This toothed shaft carries a traction motor's torque into the gearbox of a tow tractor: 17 N m at peak, 3,000 rpm, both directions. It meshes with a spur wheel of 63 teeth, module 2.5, pressure angle 20°, at 100 mm centre distance.

Heights are from the gearbox floor. A ball bearing 17 x 35 x 10 sits from -10 to 0, the wheel's teeth from 3 to 28, and a bearing 25 x 47 x 12 from 34 to 46. A lip seal for a 24 mm shaft follows from 52 to 59. A coupling hub, bore 20 mm with a 6 mm key 20 mm long, sits from 67.4 to 93.4. Everything below the seal is inside the oil-filled box. Both bearings are pressed on at the bench, and the shaft is lowered in from above beside the mounted wheel. The need is 150 a year.

A centre distance of 100 mm at module 2.5 means 80 teeth in all, so the pinion has 17. At this size the teeth are cut straight into the shaft. The toothed part is 47.5 mm across and 29 mm long, 2 mm more than the wheel at each end.

The peak tooth force is 17 / 0.02125 = 800 N. Over 25 mm of face that bends the teeth at about 43 MPa, so wear decides the material. I use 16MnCr5, turned, hobbed, case-hardened and then ground on its seats.

Above the teeth the diameters only step down: 25.01 mm for the bearing, 24 for the seal, 20.02 for the coupling. Each part slides over the seats beyond its own. A 30 mm collar keeps the upper bearing off the teeth. The lower journal is 17.01 mm. Its 35 mm bearing passes the wheel's tips with 1.25 mm to spare as the shaft goes in.

The model, in build123d:

```python
"""Motor pinion. z = 0 is the ground under the tractor; the gearbox floor is at z = 284 (PAN_FLOOR)."""

import math
from build123d import *

T25 = 25.4
PLATE_LOW = 403
PLATE_TOP = PLATE_LOW + T25
SPUR_MODULE = 2.5
PINION_TEETH = 17
BACKLASH = 0.15
SENSOR_SEAT = (372, 398)
CROWN_HUB = (108, 170)
PAN_FLOOR = 284
SPUR_LOW = 287
SPUR_TOP = 312
MOTOR_H = 235
PINION_BEARING_Z, COUPLING_Z, COUPLING_HUB, COUPLING_SEAT = 318, PLATE_TOP - 42, (9, 35), 20.02
BALLS = {"6003": (17, 35, 10, 22.8), "6004": (20, 42, 12, 27), "6005": (25, 47, 12, 32), "6205": (25, 52, 15, 33.6)}  # bore, outside, width, inner ring
PINION_FOOT_Z = PAN_FLOOR - BALLS["6003"][2]
UP = (0, 0, 1)
CUT = Mode.SUBTRACT


def polar(radius, degrees, x=0):
    return x + radius * math.cos(math.radians(degrees)), radius * math.sin(math.radians(degrees))


HERE = Location()


def path(points, closed=False):
    """Lines through (u, v) corners; a third value rounds that corner."""
    stations = []
    for k, point in enumerate(points):
        corner = Vector(*point[:2])
        if len(point) < 3 or not point[2]:
            stations.append([corner])
            continue
        back, on = ((Vector(*points[i % len(points)][:2]) - corner).normalized() for i in (k - 1, k + 1))
        half = math.acos(back.dot(on)) / 2
        reach = point[2] / math.tan(half)
        stations.append([corner + back * reach, corner + (back + on).normalized() * point[2] * (1 / math.sin(half) - 1), corner + on * reach])
    edges = []
    for k, station in enumerate(stations):
        if len(station) == 3:
            edges.append(Edge.make_three_point_arc(*station))
        if closed or k + 1 < len(stations):
            edges.append(Edge.make_line(station[-1], stations[(k + 1) % len(stations)][0]))
    return Wire(edges)


def outline(points):
    return Face(path(points, closed=True))


def turned(profile, place=HERE, mode=Mode.ADD):
    """Revolves (radius, z) corners about the z of a place."""
    revolve(place * Plane.XZ.location * outline(profile), axis=Axis(place.position, Plane(place).z_dir), mode=mode)


def cut_teeth(module, teeth, start, end):
    """Cuts 20 degree involute teeth into a blank; one tooth points along +x."""
    pitch, pressure = module * teeth / 2, math.radians(20)
    base, root, tip = pitch * math.cos(pressure), pitch - 1.25 * module, pitch + module + 0.2
    low = max(base, root)
    radii = [low + (tip - low) * (k / 5) ** 1.5 for k in range(6)]
    rolls = [math.acos(base / r) for r in radii]
    half = [math.degrees((math.pi * module / 2 - BACKLASH) / (2 * pitch) + math.tan(pressure) - pressure - math.tan(a) + a) for a in rolls]
    step = 360 / teeth
    rising, falling = [polar(r, a) for r, a in zip(radii, half)], [polar(r, step - a) for r, a in zip(radii, half)]
    foot = [falling[0], *([polar(root, step - half[0]), polar(root, half[0])] if root < base else []), rising[0]]
    gap = Face(Wire([Edge.make_spline([Vector(p) for p in rising]), *Wire.make_polygon([rising[-1], polar(tip + module, step / 2), falling[-1]], close=False).edges(),
                     Edge.make_spline([Vector(p) for p in falling]), *Wire.make_polygon(foot, close=False).edges()]))
    extrude([Pos(0, 0, start) * Rot(0, 0, k * step) * gap for k in range(teeth)], amount=end - start, dir=UP, mode=CUT)


KEYS = {  # DIN 6885 A: width, height, length, depth in the shaft, shaft, middle along the shaft
    "flange": (12, 8, 40, 5, 40, 21), "crown": (14, 9, 56, 5.5, 45, sum(CROWN_HUB) / 2), "spur": (8, 7, 22, 4, 30, 301), "steering": (6, 6, 20, 3.5, 22, 356),
    "brake": (6, 6, 18, 3.5, 20, MOTOR_H + 10), "pinion": (6, 6, 20, 3.5, 20, COUPLING_Z - sum(COUPLING_HUB) / 2), "rotor": (6, 6, 20, 3.5, 20, COUPLING_Z + sum(COUPLING_HUB) / 2 - PLATE_TOP),
    "sensor": (3, 3, 16, 1.8, 10, sum(SENSOR_SEAT) / 2)}


def key_body(name, mode=Mode.ADD):
    """The key on the +x side of its shaft, or its seat."""
    width, height, length, depth, shaft, middle = KEYS[name]
    with BuildSketch(Plane.YZ.offset(shaft / 2 - depth)) as shape:
        with Locations((0, middle)):
            SlotOverall(length, width, rotation=90)
    extrude(shape.sketch, amount=height, mode=mode)


PINION_SEAL = (24, 40, 7)
PINION_JOURNALS, PINION_TOP, PINION_STEP = (17.01, 25.01), COUPLING_Z - COUPLING_HUB[0], COUPLING_Z - COUPLING_HUB[1]
MOTOR_PINION = [(0, PINION_FOOT_Z - 1), (7.5, PINION_FOOT_Z - 1), (PINION_JOURNALS[0] / 2, PINION_FOOT_Z), (PINION_JOURNALS[0] / 2, PAN_FLOOR), (11, PAN_FLOOR), (11, 285),
                (23.75, 285), (23.75, 314), (15, 314), (15, PINION_BEARING_Z),
                (PINION_JOURNALS[1] / 2, PINION_BEARING_Z), (PINION_JOURNALS[1] / 2, 330), (PINION_SEAL[0] / 2, 331.5), (PINION_SEAL[0] / 2, PINION_STEP - 2), (11.3, PINION_STEP),
                (COUPLING_SEAT / 2, PINION_STEP), (COUPLING_SEAT / 2, PINION_TOP - 1), (9, PINION_TOP), (0, PINION_TOP)]

with BuildPart() as pinion:
    turned(MOTOR_PINION)
    cut_teeth(SPUR_MODULE, PINION_TEETH, SPUR_LOW - 2, SPUR_TOP + 2)
    key_body("pinion", CUT)

result = pinion.part
```
